Kicks land low on our guide robot's rear skirt, a 3 mm curved shell. This part stiffens the skirt and fixes it to a 5 mm steel carrier; ten a year.

Datum: the carrier's top, midway between its rear pair of 5.5 mm holes. The holes of a pair are 166 mm apart; a second pair lies 60 mm ahead. Screws can only come from below.

The skirt's inside is 64 mm behind the datum on the centre line. At 140 mm to each side it is 16 mm behind at 18 mm up, and 35 mm ahead at 115 mm down.

Keep clear:
- four 13 mm bolt heads, 40 mm ahead and 40 behind, 30 mm to each side;
- a bracket 136 mm wide, 10 mm ahead to 40 behind;
- the carrier's upright sides, 126 to 131 mm to each side, which end 25 mm ahead;
- a scanner 80 mm square, 25 ahead to 55 behind, from 20 mm up;
- its slot, from 55 mm up;
- the castor's notch in the skirt, 78 mm to each side at 35 down, 138 at 147 down.

Kick: 300 N, 105 mm below the carrier, 140 mm off centre.

The kick's lever about the carrier is 105 mm, so 31.5 N m has to travel from low on the skirt to four screws. The shape follows that path.

A 3.9 mm lining is bonded to the skirt. On each side a 6 mm web runs down it to 115 mm below the carrier. At carrier height the web is about 34 mm deep: 31,500/(6 × 34²/6) = 27 MPa without help from the lining, against roughly 45 for PA12. Cross beams, 14 × 36 mm, lead the load inward to two long beams over the screws. Those beams are 14 mm wide, to hold M5 inserts in 6 mm holes.

The 6 mm sole has a bay for the bolts and the bracket, 146 mm wide, open ahead and reaching 52 mm behind the datum. The top stays 36 mm above the carrier, below the scanner's slot. Sintering gives the curved lining and the beams in one piece, without a tool.

CAD program (build123d, mm):

```python
"""Rear yoke.

The origin is on the floor under the middle of the robot's axle; +x is the rear, z is up. The brief's datum lies at x = 325, y = 0, z = 195.
"""

import functools
import math
from build123d import *

UP = (Align.CENTER, Align.CENTER, Align.MIN)
SIDES = (-1, 1)
FRONT, REAR = -1, 1
TYRE_R = 240
AXLE_Z = TYRE_R
CASTOR_X = 325
CASTOR_H = 185
CASTOR_PAD_T = 5  # the pad between the rear castor and the carrier
NOSE, TAIL, BODY_HALF_H, BODY_HALF_W, BODY_TAPER = -416, 396, 378, 329, 0.24
WALL = 3
GLUE = 0.1
HEM_Z = 48
NOTCH_TOP = 160
NOTCH = {FRONT: (66, 160), REAR: (78, 138)}  # half widths at the top and at the hem; the rear one lets the castor swing
YOKE_SCREW_X, YOKE_SCREW_Y, YOKE_HALF_W, YOKE_H, YOKE_BEAM = (265, 325), 83, 155, 36, 14
YOKE_WEB_Y, YOKE_WEB_X, YOKE_WEB_Z = 140, 305, 80  # beside the castor's notch a web reaches down the skirt to this height
CARRIER_Z, CASTOR_CARRIER_T = CASTOR_H + CASTOR_PAD_T, 5
CARRIER_TOP = CARRIER_Z + CASTOR_CARRIER_T


def both_sides(half):
    """A closed outline from its half, mirrored in the first coordinate."""
    return [*half, *[(-a, b) for a, b in reversed(half) if a]]


def under_skin(x, y, z):
    """How far a point lies inside the body's skin, and the skin's normal there."""
    a = (TAIL - NOSE) / 2
    u, v, w = (x - (TAIL + NOSE) / 2) / a, y / BODY_HALF_W, (z - AXLE_Z) / BODY_HALF_H
    normal = ((BODY_TAPER + 2 * u - 3 * BODY_TAPER * u * u) / a, 2 * v / BODY_HALF_W, 2 * w / BODY_HALF_H)
    return ((1 - u * u) * (1 - BODY_TAPER * u) - v * v - w * w) / math.hypot(*normal), normal


def skin_point(start, way, inset):
    """Where a line from inside the body meets the surface that lies inset under the skin."""
    near, far = 0, 470
    for _ in range(36):
        step = (near + far) / 2
        point = [s + step * w for s, w in zip(start, way)]
        near, far = (step, far) if under_skin(*point)[0] > inset else (near, step)
    return Vector(*point)


@functools.cache
def egg(inset=0):
    """The body between the wheels, lofted through seventeen side sections."""
    sections = []
    for k in range(-8, 9):
        middle = (-40, BODY_HALF_W * math.sin(math.radians(7.5 * k)), AXLE_Z)
        points = [skin_point(middle, (math.sin(a * math.pi / 12), 0, -math.cos(a * math.pi / 12)), inset) for a in range(24)]
        sections.append(Wire([Edge.make_spline(points, periodic=True, parameters=list(range(25)))]))
    return Solid.make_loft(sections)


def notch_outline(end):
    top, hem = NOTCH[end]
    below = hem + (hem - top) * 20 / (NOTCH_TOP - HEM_Z)
    with BuildSketch(mode=Mode.PRIVATE) as outline:
        Polygon(*both_sides([(below, HEM_Z - 20), (top, NOTCH_TOP)]), align=None)
        fillet(outline.vertices().group_by(Axis.Y)[-1], 10)
    return outline.sketch


end = REAR

# Bonded inside a skirt. Webs, cross beams and two long beams lead a kick at the hem to four screws, which go in from below
(inner_x, outer_x), top = YOKE_SCREW_X, CARRIER_TOP + YOKE_H
toe_x = abs(skin_point((0, YOKE_WEB_Y, YOKE_WEB_Z), (end, 0, 0), WALL).X) - 10
with BuildPart() as part:
    with BuildSketch(Plane.YZ):  # lining
        with Locations((0, top)):
            Rectangle(2 * YOKE_HALF_W, YOKE_H, align=(Align.CENTER, Align.MAX))
        with Locations(*[(side * YOKE_WEB_Y, top) for side in SIDES]):
            Rectangle(2 * (YOKE_HALF_W - YOKE_WEB_Y), top - YOKE_WEB_Z, align=(Align.CENTER, Align.MAX))
    extrude(amount=450, dir=(end, 0, 0))
    add(egg(WALL + 4), mode=Mode.SUBTRACT)
    with BuildSketch(Plane.XY.offset(CARRIER_TOP)):  # sole, open for the scanner and the castor's bolts
        with Locations((end * (YOKE_WEB_X + 60), 0)):
            Rectangle(120, 2 * YOKE_WEB_Y)
        with Locations((end * CASTOR_X, 0)):
            RectangleRounded(104, 2 * YOKE_SCREW_Y - 20, 24, mode=Mode.SUBTRACT)
    extrude(amount=6)
    with BuildSketch(*[Plane.XZ.offset(side * YOKE_SCREW_Y) for side in SIDES]):  # long beams
        Polygon(*[(end * x, z) for x, z in ((inner_x - 10, CARRIER_TOP), (450, CARRIER_TOP), (450, top), (YOKE_WEB_X, top), (inner_x - 10, CARRIER_TOP + 18))[::end]], align=None)
    extrude(amount=YOKE_BEAM / 2, both=True)
    with Locations(*[(end * (YOKE_WEB_X + YOKE_BEAM / 2), side * (YOKE_SCREW_Y + YOKE_WEB_Y) / 2, CARRIER_TOP) for side in SIDES]):  # cross beams
        Box(YOKE_BEAM, YOKE_WEB_Y - YOKE_SCREW_Y, YOKE_H, align=UP)
    with BuildSketch(*[Plane.XZ.offset(side * YOKE_WEB_Y) for side in SIDES]):  # webs
        Polygon(*[(end * x, z) for x, z in ((toe_x, YOKE_WEB_Z), (450, YOKE_WEB_Z), (450, top), (YOKE_WEB_X, top), (YOKE_WEB_X, CARRIER_TOP))[::end]], align=None)
    extrude(amount=3, both=True)
    add(egg(WALL + GLUE), mode=Mode.INTERSECT)
    extrude(Plane.YZ * offset(notch_outline(end), 2, mode=Mode.PRIVATE), amount=500, dir=(end, 0, 0), mode=Mode.SUBTRACT)
    with Locations(*[(end * x, side * YOKE_SCREW_Y, CARRIER_TOP) for x in (inner_x, outer_x) for side in SIDES]):  # for inserts
        Cylinder(6 / 2, 13, align=UP, mode=Mode.SUBTRACT)

result = part.part
```
